We need the rigid plate under the boot of a walking exoskeleton, left and right, 40 a year in all.

Datum: the axis of a force sensor that stands beside the boot; x to the rear, y toward the foot. The middle of the foot lies at y = 82 and the ball of the foot at x = -134, where the boot must still bend freely. The sensor's bracket is 50 mm across and takes four M5 screws from below, on a 32 mm circle at 45°. The boot's bindings take M4 screws from below at x = -55, -31, 30 and 50, at y = 20.5 and 143.5. A 5 mm rubber sole is glued underneath and has room for the screw heads.

The wearer puts 930 N on it at (0, 82). The suit can bring 500 N down at the sensor while only a ridge under the middle of the foot touches the ground. Expect mud, water and grit.

The hard case is the ridge: 500 N at 82 mm bends the plate along the middle of the foot. There it is 136 mm long, so at 3 mm thickness the stress is 500 × 82 / (136 × 3² / 6) = 201 MPa. 7075-T6 yields near 500 MPa and carries that with room for the stress round holes. A soft sheet alloy such as 5052 would bend for good.

A flat plate needs only laser cutting and anodising, and turned over it serves the other foot. It runs from x = -78 to 58, so it ends 56 mm behind the ball and the boot can bend.

A 50 mm wide ear reaches out under the sensor bracket. The edges step out to 68.5 mm from the middle of the foot to carry the bindings. On the inner side the edge is cut back between the two bindings. Holes are 5.5 mm for the M5 and 4.5 mm for the M4 screws.

CAD program (CadQuery, mm):

```python
"""Foot plate."""

import math
import cadquery as cq

CLEAR = {3: 3.4, 4: 4.5, 5: 5.5, 6: 6.6}


def polar(r, angle, about=(0, 0)):
    return about[0] + r * math.cos(math.radians(angle)), about[1] + r * math.sin(math.radians(angle))


FOOT_T = 3
SENSOR_SCREWS = [polar(16, a) for a in range(45, 360, 90)]
FOOT_OFFSET, FOOT_HALF, SHOE_HALF, HEEL = 82, 48, 56, 58  # the sensor stands close beside the shoe
PLATE_END = -78  # 56 behind the ball of the foot: ahead of it the sole is rubber, and bends with the shoe
BRACKET_R = 25
INSTEP_SCREWS, HEEL_SCREWS = (-55, -31), (30, 50)
BINDING_FOOT = 11
BINDING_LINE = SHOE_HALF + BINDING_FOOT / 2


def at(points):
    """Picks the upright edges that stand on these points."""
    return lambda e: any(math.dist((e.Center().x, e.Center().y), p) < 0.01 for p in points)


BINDING_SCREWS = [(x, FOOT_OFFSET + s * BINDING_LINE) for x in INSTEP_SCREWS + HEEL_SCREWS for s in (1, -1)]
thick = FOOT_T
first = PLATE_END
sensor_holes = CLEAR[5]
binding_holes = CLEAR[4]

ear = BINDING_LINE + 7
low, high = FOOT_OFFSET - FOOT_HALF, FOOT_OFFSET + FOOT_HALF
ear_low, ear_high = FOOT_OFFSET - ear, FOOT_OFFSET + ear  # ears for the bindings
ear_end = INSTEP_SCREWS[0] - 8
gap_start, gap_end = INSTEP_SCREWS[1] + 8, HEEL_SCREWS[0] - 8

hollow = [
    (ear_end, low),
    (-BRACKET_R, ear_low),
    (BRACKET_R, ear_low),
    (gap_end, high),
    (gap_start, high),
    (ear_end, high),
]
proud = [
    (ear_end, ear_low),
    (HEEL, ear_low),
    (HEEL, ear_high),
    (gap_end, ear_high),
    (gap_start, ear_high),
    (ear_end, ear_high),
]

plate = (
    cq.Workplane("XY")
    .moveTo(first, low)
    .lineTo(ear_end, low)
    .lineTo(ear_end, ear_low)
    .lineTo(-BRACKET_R, ear_low)
    .lineTo(-BRACKET_R, 0)
    .threePointArc((0, -BRACKET_R), (BRACKET_R, 0))
    .lineTo(BRACKET_R, ear_low)
    .lineTo(HEEL, ear_low)
    .lineTo(HEEL, ear_high)
    .lineTo(gap_end, ear_high)
    .lineTo(gap_end, high)
    .lineTo(gap_start, high)
    .lineTo(gap_start, ear_high)
    .lineTo(ear_end, ear_high)
    .lineTo(ear_end, high)
    .lineTo(first, high)
    .close()
    .extrude(thick / 2, both=True)
)
plate = plate.edges("|Z").filter(at(hollow)).fillet(10)
plate = plate.edges("|Z").filter(at(proud)).fillet(7)
plate = plate.edges("|Z").filter(at([(first, low), (first, high)])).fillet(2)

plate = plate.faces(">Z").workplane(origin=(0, 0, 0)).pushPoints(SENSOR_SCREWS).hole(sensor_holes)
plate = plate.faces(">Z").workplane(origin=(0, 0, 0)).pushPoints(BINDING_SCREWS).hole(binding_holes)

result = plate
```
